We need one carrier for the motor, shaft and bearings of a quadcopter's rotor. Put x 0 on the rotor axis, x pointing outward, and z 0 on the ground; sizes in mm.

The motor hangs with its face at z 138 and its axis at x −13.2. Its can is 20.4 across, with flats 15.4 apart in x, a 6.15 boss and M2 holes at y ±6. It sheds about 4 W.

The shaft runs in two 3 × 7 × 3 bearings, trapped between a shoulder at z 140 and a collar at z 117. A gear 22.6 across turns above z 141.6.

The pod offers two 4.1 bosses at (−2.5, ±11.2), topped at z 125, for 2 mm screws. Each stands on a rib along x whose top is at z 124.

Lift is 2.7 N and rotor torque 37 mN·m. We build 200,000 a year.

Motor and bearings share one moulding, so the tool sets the gear's centre distance and assembly can't disturb it. I choose PA6-GF30 because it stays stiff beside a warm motor.

A 2 mm plate, its top at z 140, carries the motor and stays 1.6 mm below the gear. From it hangs a 9.2 mm tube with a bearing seat at each end. The bearings' middles are 20 mm apart, which keeps the shaft upright against the tooth force of 37/11 = 3.4 N. The seats are 0.04 mm tight on the outer rings.

Two lips, 2.8 mm deep, reach down over the can's round sides. The feet fit over the pod's bosses with 0.1 mm of play. A fin 11 mm long on each foot stands on the pod's rib, so the frame can't rock about the line through its two screws.

The mould parts under the plate. All bores and screw wells run along its pull, so it needs no slides.

The model, in CadQuery:

```python
"""Motor frame. Carries the motor and both bearings of the rotor shaft."""

import math
import cadquery as cq

BOSS_DRAFT = 0.6
PLAY = 0.1
LEAD_IN = 0.3
CLEAR_D = 2.3
WELL_D = 4.3
BOSS_D, WELL_BOSS_D = 4.1, 6.6
SPIGOT, WELL_FLOOR = 1, 1.4
MODULE = 0.4
PINION_TEETH = 11
GEAR_TEETH = 55
MOTOR_X = -MODULE * (PINION_TEETH + GEAR_TEETH) / 2
MOTOR_D = 20.4
MOTOR_FLATS = 15.4
MOTOR_BOSS_D = 6.15
MOTOR_HOLES = 12
MOTOR_SCREWS = [(0, MOTOR_HOLES / 2), (0, -MOTOR_HOLES / 2)]
MOTOR_LIP_W, MOTOR_LIP_H = 8, 2.8
MOTOR_Z, FRAME_T = 138, 2
FRAME_TOP_Z = MOTOR_Z + FRAME_T
FRAME_FEET, FRAME_FOOT_Z = [(-2.5, 11.2), (-2.5, -11.2)], 124
FRAME_FIN = (11, 1.2)
BEARING_D = 7
BEARING_W = 3
TUBE_D, TUBE_BORE, TUBE_FOOT_Z = 9.2, 5.8, 117
PRESS = 0.04


def slope(angle):
    return math.tan(math.radians(angle))


def turned(*profile):
    """A solid of revolution about z through (diameter, z) corners."""
    return cq.Workplane("XZ").polyline([(d / 2, z) for d, z in profile]).close().revolve(360, (0, 0, 0), (0, 1, 0))


def post(d, tip_z, root_z, draft=BOSS_DRAFT):
    """A round boss, or the pin that cores one: d across at its tip, and wider by its draft toward the root."""
    return turned((0, tip_z), (d, tip_z), (d + 2 * slope(draft) * abs(root_z - tip_z), root_z), (0, root_z))


def bore(d, mouth_z, end_z):
    """A hole with a lead-in at its mouth."""
    way = math.copysign(LEAD_IN, end_z - mouth_z)
    return turned((0, mouth_z - way), (d + 4 * LEAD_IN, mouth_z - way), (d, mouth_z + way), (d, end_z), (0, end_z))


def well(seat_z, mouth_z, through_z, d=WELL_D, hole=CLEAR_D):
    """The counterbore that a screw's head lies in, and the hole for its shank."""
    return turned((0, mouth_z), (d + 2 * slope(BOSS_DRAFT) * abs(mouth_z - seat_z), mouth_z), (d, seat_z), (hole, seat_z), (hole, through_z), (0, through_z))


def plinth(width, depth, z0, z1, draft):
    """A block about the z axis, width x depth at z0, that narrows by its draft toward z1 (or widens, if the draft is negative)."""
    less = slope(draft) * abs(z1 - z0)
    return (
        cq.Workplane("XY", origin=(0, 0, z0))
        .rect(width, depth)
        .workplane(offset=z1 - z0)
        .rect(width - 2 * less, depth - 2 * less)
        .loft(ruled=True)
    )


FRAME_SEAT_Z = FRAME_FOOT_Z + SPIGOT + WELL_FLOOR

foot_x, foot_y = FRAME_FEET[0]
plate = cq.Workplane("XY", origin=(0, 0, MOTOR_Z))
frame = (
    plate.center(MOTOR_X, 0).circle(MOTOR_D / 2 + 1.6).extrude(FRAME_T)
    .intersect(plate.center(MOTOR_X, 0).rect(MOTOR_FLATS + 1, MOTOR_D + 4).extrude(FRAME_T))
    .union(plate.center(foot_x, 0).slot2D(2 * foot_y + 7.2, 7.2, 90).extrude(FRAME_T))
    .union(plate.circle(TUBE_D / 2 + 0.6).extrude(FRAME_T))
)

# two lips take the round sides of the can
lips = (
    post(MOTOR_D + 2.8, MOTOR_Z - MOTOR_LIP_H, MOTOR_Z, 0)
    .cut(bore(MOTOR_D + 3 * PLAY, MOTOR_Z - MOTOR_LIP_H, MOTOR_Z))
    .intersect(plinth(MOTOR_LIP_W, MOTOR_D + 4, MOTOR_Z - MOTOR_LIP_H, MOTOR_Z, 0))
)
frame = frame.union(lips.translate((MOTOR_X, 0, 0)))

frame = frame.union(post(TUBE_D, TUBE_FOOT_Z, MOTOR_Z))
for x, y in FRAME_FEET:
    frame = (
        frame
        .union(post(WELL_BOSS_D, FRAME_FOOT_Z, MOTOR_Z).translate((x, y, 0)))
        .union(plinth(*FRAME_FIN, FRAME_FOOT_Z, MOTOR_Z, -BOSS_DRAFT).translate((x, y, 0)))
    )
frame = frame.union(plinth(1, 2 * foot_y, FRAME_SEAT_Z, MOTOR_Z, -BOSS_DRAFT).translate((foot_x + 1, 0, 0)))

# seats for two bearings 683, 3 x 7 x 3; the shaft's shoulder and its collar trap them
frame = (
    frame
    .cut(post(TUBE_BORE, TUBE_FOOT_Z + BEARING_W, FRAME_TOP_Z - 1))
    .cut(bore(BEARING_D - PRESS, FRAME_TOP_Z, FRAME_TOP_Z - BEARING_W))
    .cut(bore(BEARING_D - PRESS, TUBE_FOOT_Z, TUBE_FOOT_Z + BEARING_W))
)

# each foot sits over a boss of the shell
socket_top = FRAME_FOOT_Z + SPIGOT
for x, y in FRAME_FEET:
    frame = (
        frame
        .cut(well(FRAME_SEAT_Z, FRAME_TOP_Z + 1, socket_top).translate((x, y, 0)))
        .cut(bore(BOSS_D + PLAY, FRAME_FOOT_Z, socket_top).translate((x, y, 0)))
    )

# face of a 180 motor
frame = (
    frame
    .cut(bore(MOTOR_BOSS_D + PLAY / 2, MOTOR_Z, FRAME_TOP_Z + 1).translate((MOTOR_X, 0, 0)))
    .cut(plate.center(MOTOR_X, 0).pushPoints(MOTOR_SCREWS).circle(CLEAR_D / 2).extrude(FRAME_T))
)

result = frame
```
